Top cover of a small fighting robot; one a year. Datum: ground below the front axle's middle, x left, y rearward, z up.

- Rests at z 35, flush with rails and rear wall at z 36.5. Rail rebates end at x ±83.3, the rear wall starts at y 165.
- Front: steel plates at y -38, turning back at 42° from about x ±59.
- M3 threaded inserts at (±47, -32.5), their tops at z 35, and at (±74, 158), their tops at z 34.5.
- Wheels 41.3 diameter, 10.2 wide, centred at x ±69.4, y 0 and 120, z 20.65, stand through it.
- A 12 wide arm at x 0 swings from forward to upright about y 15, z 24.5; its back is 13 from the pivot. Its hub, 21 in diameter, spans x -13 to 17, and a crank at x -14 to -10 reaches 24 from the pivot.
- A 2.5 mm key enters at (69, 60).
- Carries a 1.36 kg opponent and takes blows.

The 1.5 mm depth of the rebates sets the thickness. Aluminium 6061 sheet is stiff for its mass, and laser cutting makes this outline without tooling.

The wheels need notches. At lid height a wheel is 29.7 mm long, so a 43 mm notch leaves more than 6 mm at each end. The notches run out to the side edge.

The arm gets a 20 mm slot from the front edge, 4 mm wider than the arm on each side. It opens into a larger hole round the hub and crank. The hole ends at y 32, 4 mm behind the upright arm's back at y 28. The front corners are cut back at 42° to follow the steel plates.

The rear screws are sunk flush. A cone of 6.72 mm over a normal 3.4 mm hole would be 1.66 mm deep and break through the sheet. The hole is therefore 4.8 mm, which leaves a land of about 0.5 mm. The screw's own cone reaches 0.36 mm below the sheet, so the rear inserts lie 0.5 mm deep. A 4 mm hole passes the key.

CAD program (CadQuery, mm):

```python
"""Lid. Its underside lies on z = 0, which is z 35 from the brief's datum; x and y are the brief's."""

import math
import cadquery as cq

SIDES = (1, -1)  # left, right
CLEAR_M3 = 3.4
SINK_M3 = 6.72
SINK_M3_HOLE = 4.8
LID_T = 1.5
FRONT_Y, REAR_Y = -37.5, 165  # front edge of the lid; inner face of the rear wall
LID_X, LID_GAP = 83, 0.3
CHANNEL = 20  # width of the arm's slot
WHEELBASE = 120
NOTCH_X, NOTCH_L = 59.5, 43  # wheel notches in the lid
LIP_CORNER_X = 57
CORNER_TURN = 42
FRONT_WALL_T = 10
FRONT_WALL_Y = FRONT_Y + FRONT_WALL_T / 2
FRONT_SCREW_XS = (9, 47)
CORNER_Y = 158
CORNER_LID_X = 74
OPENING = ((10, 2), (21, 2), (21, 24), (10, 32), (-10, 32), (-17, 24), (-21, 5), (-14.5, -7), (-10, -12))
SWITCH_X, SWITCH_Y, KEY_HOLE_D = 69, 60, 4


def tan(degrees):
    return math.tan(math.radians(degrees))


def lid_outline():
    corner_x = LIP_CORNER_X - 1
    notch_y = -NOTCH_L / 2
    half = [(CHANNEL / 2, FRONT_Y), (corner_x, FRONT_Y), (corner_x + (notch_y - 2 - FRONT_Y) / tan(CORNER_TURN), notch_y - 2)]
    half += [(half[-1][0], notch_y), (NOTCH_X, notch_y), (NOTCH_X, -notch_y), (LID_X, -notch_y)]
    half += [(LID_X, WHEELBASE + notch_y), (NOTCH_X, WHEELBASE + notch_y), (NOTCH_X, WHEELBASE - notch_y), (LID_X, WHEELBASE - notch_y), (LID_X, REAR_Y - LID_GAP)]
    return [*half, *[(-x, y) for x, y in half[::-1]], *OPENING[::-1]]


lid = (
    cq.Workplane("XY")
    .polyline(lid_outline())
    .close()
    .extrude(LID_T)
    .edges("|Z")
    .fillet(0.8)
    .faces(">Z")
    .workplane(origin=(0, 0, 0))
    .pushPoints([(SWITCH_X, SWITCH_Y)])
    .hole(KEY_HOLE_D)  # the key reaches the main switch here
    .pushPoints([(s * FRONT_SCREW_XS[1], FRONT_WALL_Y) for s in SIDES])
    .hole(CLEAR_M3)
    .pushPoints([(s * CORNER_LID_X, CORNER_Y) for s in SIDES])
    .cskHole(SINK_M3_HOLE, SINK_M3, 90)  # flush rear screws
)

result = lid
```
